- Two flat radar antennas look straight down from a drone. They need a conducting plane behind them and something to carry their cover.
- Datum: the plate's centre, y along the aircraft.
- Antennas: 54 x 56 mm, taped underneath at y = ±50. Their jacks, 4.5 mm in diameter, stand up 2 mm at (0, ±26) and take 4 mm coaxial plugs from above.
- A camera lens, 14 mm in diameter, passes through the centre.
- Above: four M3 posts at (±30, ±20), 10 mm long. Between them a ring of closed-cell foam, 52 x 80 mm outside and 8 mm wide, seals round the lens and both coaxial holes. It is 14 mm thick and squeezed to 10, so it presses on the plate.
- Below: an oval plastic cover, 120 x 210 mm, held by twelve M2.5 screws at (55.5 cos t, 100.5 sin t), with t = 15, 45, 75 degrees and so on. They reach 2.5 mm past the cover's seat.
- Cover and antennas weigh about 0.1 kg. Landings triple that.
- Rain and dust reach it; 150 a year.

Metal is needed behind the antennas anyway, so the same sheet can carry the load. I laser-cut it from 5052 aluminium, flat and without bends, which gives the antennas' tape an even face.

Cover and antennas pull with only about 3 N, and the plate's own weight adds 4 N on landing. The foam ring presses harder: 1,700 mm² at roughly 0.05 MPa is 85 N. If all 92 N stood midway between the posts, 60 mm apart, the moment would be 92 x 60 / 4 = 1,380 N mm. The 40 mm strip between the posts, less the lens hole, has 25 x 2.5² / 6 = 26 mm³, which makes 53 MPa; the sheet yields at about 190. So the threads set the thickness. At 2.5 mm the cover's screws get five and a half turns of M2.5 straight in the plate and end flush with its upper face. No nuts are needed.

The outline is the cover's own oval, 120 x 210 mm, so the cover's rim is backed all the way round.

The lens has a 15 mm hole, with 0.5 mm of room round it. The coaxial holes are 6 mm, which leaves 0.75 mm round each jack and 1 mm round each plug. Four 3.3 mm holes take the screws up into the posts.

CAD program (OpenSCAD, mm):

```openscad
// Antenna plate.

$fn = 96;

eps = 0.01;

CLEAR = 3.3;  // clearance holes for M3 screws
ANTENNA_PLATE_T = 2.5;
NECK_SCREWS = corners(30, 20);
COAX_HOLE = 6;
COAX_Y = 26;
LENS_HOLE = 15;
RADOME = [120, 210];
RADOME_SCREWS = [for (k = [0:11]) [(RADOME[0] / 2 - 4.5) * cos(15 + 30 * k), (RADOME[1] / 2 - 4.5) * sin(15 + 30 * k)]];
RADOME_SCREW_HOLE = 2.5;
SIGHT_HOLES = [[0, 0, LENS_HOLE], [0, COAX_Y, COAX_HOLE], [0, -COAX_Y, COAX_HOLE]];

function corners(x, y) = [[x, y], [-x, y], [-x, -y], [x, -y]];

module hole(p, d) {
    translate([p[0], p[1], -eps])
        cylinder(d = d, h = ANTENNA_PLATE_T + 2 * eps);
}

module plate() {
    difference() {
        linear_extrude(ANTENNA_PLATE_T)
            scale(RADOME)
                circle(d = 1, $fn = 360);
        for (h = SIGHT_HOLES) hole(h, h[2]);
        for (p = NECK_SCREWS) hole(p, CLEAR);
        for (p = RADOME_SCREWS) hole(p, RADOME_SCREW_HOLE);
    }
}

plate();
```
